- On a fork that carries a wafer pod, a thin spring leaf senses the pod. This part stops the leaf's tip from springing up too far when the pod is lifted off.
- Datum: the fork's top face and its centreline.
- The leaf is 56 mm wide and centred. At rest its upper face is 11 mm above the fork.
- Two acetal posts stand at 58 to 68 mm on each side of the centreline. Each has a 4 mm hole through it, 14 mm above the fork. The pads below the posts reach out to 85 mm and are 8 mm high.
- The pod's front can come to within 4.5 mm of the holes' axis.
- The leaf strikes with about 1.5 N, an estimate.
- It must not work loose or shed particles beside the pod's door. Alcohol wipes.
- One per vehicle, 300 a year.

A straight rod across both posts is the simplest stop for the leaf. I turn it from 303 stainless, then tumble and passivate it, so that no burr or rust ends up beside the pod's door.

The middle is 5 mm thick. Its underside is then 14 - 2.5 = 11.5 mm above the fork, which leaves the resting leaf 0.5 mm of air: the rod doesn't preload it and so doesn't falsify the sensing. Toward the pod, 2 mm remains. Over the 116 mm between the posts, 1.5 N bends the rod by less than 0.01 mm.

The ends are stepped down to 4.08 mm and press into the 4 mm holes. Acetal gives enough for that, and no screw or adhesive is needed. The shoulders stand against the posts' inner faces, so the rod can't wander to either side. Small chamfers start the ends in their holes. The ends run on to 85 mm, level with the pads.

The part in CadQuery (millimetres):

```python
"""Cross rod. Z runs along it, across the fork; the origin lies on the fork's centreline, 14 above its top face."""

import cadquery as cq

PAD_X = (50, 85)
ROD_D = 5
ROD_POST_X = (58, 68)
ROD_END_D = 4
PRESS = 0.04

end = ROD_END_D + 2 * PRESS
rod = cq.Workplane("XY").circle(end / 2).extrude(PAD_X[1], both=True).faces("<Z or >Z").edges().chamfer(0.3)
shoulders = cq.Workplane("XY").circle(ROD_D / 2).extrude(ROD_POST_X[0], both=True)  # its shoulders keep it between the pads' posts

result = rod.union(shoulders)
```
